Inside each wheel of a tracked trailer mover a gearmotor stands still, and this piece ties it to the track frame, taking up to 60 N·m of reaction torque along with 0.83 kN upward and 1.2 kN lengthwise. From the wheel's axis toward the frame: at 0 it meets the motor's end cap, which has a 16 mm spigot with the leads inside and four M5 threads on a 30 mm circle at 45 degrees; the frame's channel, 40.5 mm high, begins at 65.5 mm; at 92.5 mm sits a press-in M8 nut with a 13 mm knurl and an 18 mm countersunk head; a tensioning cam pushes at 187.5 mm. The gap between channel floor and body wall is 6.5 mm, and the piece must slide in it. Yearly need: 4,800, for wet outdoor use.

The motor's torque acts in the plane of the bar, so a plate on edge resists it well. At the frame's end the 60 N·m adds to 830 N × 65.5 mm = 54 N·m, and a section 6 × 40 mm sees 114 N·m over 1,600 mm³, or 71 MPa. S355 plate carries that easily. It is laser-cut, drilled and zinc-plated.

The 6 mm thickness leaves 0.5 mm to the body wall, so nothing may stand proud. The four 5.5 mm screw holes are countersunk to 11.2 mm on the wall side, and the nut's 13 mm seat is countersunk to 18 mm. A 16 mm hole centres the spigot and lets the leads through.

With 40 mm of height the bar has 0.25 mm of play above and below, and the channel holds it against turning over 122 mm of length. The tail ends flat for the cam, with its corners rounded to 2 mm; the nose has 10 mm chamfers.

The model, in OpenSCAD:

```openscad
// Inner bar.

$fn = 96;

CLEAR_5 = 5.5;  // clearance hole
SUNK_5 = 11.2;  // countersink for ISO 10642
WHEELBASE = 405;
AXLE_Y = WHEELBASE / 2;
BAR_W = 40;
BAR_T = 6;
BAR_GAP = 30;
BAR_NOSE = 30;
BAR_CORNER = 10;
BAR_FILLET = 2;
BAR_BOLT_Y = 110;
NUT_SEAT = 13;
NUT_HEAD = 18;
PILOT_D = 16;
CAP_PCD = 30;

eps = 0.01;

// An axle bar, with the wheel's axis at the origin and the frame toward -x.
module bar_outline() {
    hull() {
        for (y = [-1, 1])
            translate([BAR_GAP / 2 - AXLE_Y + BAR_FILLET, y * (BAR_W / 2 - BAR_FILLET)])
                circle(r = BAR_FILLET);
        polygon([
            [0, -BAR_W / 2],
            [BAR_NOSE - BAR_CORNER, -BAR_W / 2],
            [BAR_NOSE, BAR_CORNER - BAR_W / 2],
            [BAR_NOSE, BAR_W / 2 - BAR_CORNER],
            [BAR_NOSE - BAR_CORNER, BAR_W / 2],
            [0, BAR_W / 2]
        ]);
    }
}

// A through hole with a 90 degree countersink in the top face.
module countersunk_hole(d, head) {
    depth = (head - d) / 2;
    translate([0, 0, -eps])
        cylinder(d = d, h = BAR_T + 2 * eps);
    translate([0, 0, BAR_T - depth])
        cylinder(r1 = d / 2, r2 = head / 2 + eps, h = depth + eps);
}

difference() {
    linear_extrude(BAR_T)
        bar_outline();
    translate([0, 0, -eps])
        cylinder(d = PILOT_D, h = BAR_T + 2 * eps);
    for (a = [45 : 90 : 315])
        rotate([0, 0, a])
            translate([CAP_PCD / 2, 0, 0])
                countersunk_hole(CLEAR_5, SUNK_5);
    translate([BAR_BOLT_Y - AXLE_Y, 0, 0])
        countersunk_hole(NUT_SEAT, NUT_HEAD);
}
```
